- Holds the top of a small touch-panel housing against the front of a sheet-metal column.
- Datum: the column's front face and the underside of the housing's roof, on the housing's centre line.
- The column has two 4.5 mm holes, 31 mm either side of centre and 8.5 mm below the roof. They are reached from inside the column.
- The roof has two 4.5 mm holes, 40 mm either side and 13 mm out from the column.
- Inside, the housing is 125 mm wide, and its roof is flat for 24.7 mm out from the column.
- Housing and panel weigh about 1 kg. A hand may lean on them with 50 N, 55 mm out. A lower pair of screws sits 178 mm below the upper pair.
- Yearly need: 150.

Two faces at right angles, each with a pair of holes, ask for a plain angle. I fold it from 1.52 mm 304, with one bend and laser-cut holes.

The load is small. About 60 N at 55 mm makes 3.3 N·m, and over the 178 mm between the screw rows that pulls on the upper pair with 19 N. Tapping screws of 4.2 mm in 3.3 mm pilot holes hold this in the sheet, so no nuts have to be held inside a closed housing.

The upright leg is 17 mm, which puts its holes in the middle. The top leg is 21 mm: 8 mm from the holes' centres to its edge, and 3.7 mm short of where the roof bends. A length of 104 mm leaves 12 mm outside the roof screws and about 10 mm free at each side of the housing.

CAD program (FreeCAD, mm):

```python
"""Pod hanger, drawn where it sits in the machine: x to the right, y to the rear, z up.
The column's front face is at y = -277, the underside of the housing's roof at z = 818.48, and the housing's centre line at x = -439."""

import math
import FreeCAD as App
import Part
from FreeCAD import Vector

SKIN = 1.52
PILOT = 3.3
COL_X0 = -500
COL_X1 = -378
COL_Y0 = -277
COL_MID = (COL_X0 + COL_X1) / 2
POD_PATH = ((COL_Y0, 622), (-332, 632), (-332, 788), (-303, 820), (COL_Y0, 820))
POD_HANGER_W, POD_TOP_SCREW_AT = 104, (40, -290)


def bend_radius(t):
    return t if t < 3 else 1.25 * t


z = POD_PATH[-1][1] - SKIN
x = COL_MID - POD_HANGER_W / 2
inner = bend_radius(SKIN)
outer = inner + SKIN
bend_y, bend_z = COL_Y0 - outer, z - outer  # centre of the bend


def bend(radius):
    """The quarter circle of the bend, from the upright flange to the top one."""
    mid = radius * math.sqrt(0.5)
    return Part.Arc(
        Vector(x, bend_y + radius, bend_z),
        Vector(x, bend_y + mid, bend_z + mid),
        Vector(x, bend_y, bend_z + radius),
    ).toShape()


upright_end = Part.makePolygon([
    Vector(x, bend_y + inner, bend_z),
    Vector(x, COL_Y0 - SKIN, z - 17),
    Vector(x, COL_Y0, z - 17),
    Vector(x, COL_Y0, bend_z),
])
top_end = Part.makePolygon([
    Vector(x, bend_y, z),
    Vector(x, COL_Y0 - 21, z),
    Vector(x, COL_Y0 - 21, z - SKIN),
    Vector(x, bend_y, z - SKIN),
])
profile = Part.Face(Part.Wire(upright_end.Edges + [bend(outer)] + top_end.Edges + [bend(inner)]))
hanger = profile.extrude(Vector(POD_HANGER_W, 0, 0))

holes = []
for side in (-1, 1):
    # Pod screw
    holes.append(Part.makeCylinder(PILOT / 2, SKIN + 2, Vector(COL_MID + side * 62 / 2, COL_Y0 + 1, 721 + 178 / 2), Vector(0, -1, 0)))
    # Pod top screw
    holes.append(Part.makeCylinder(PILOT / 2, SKIN + 2, Vector(COL_MID + side * POD_TOP_SCREW_AT[0], POD_TOP_SCREW_AT[1], z + 1), Vector(0, 0, -1)))

result = hanger.cut(holes)
Part.show(result)
```
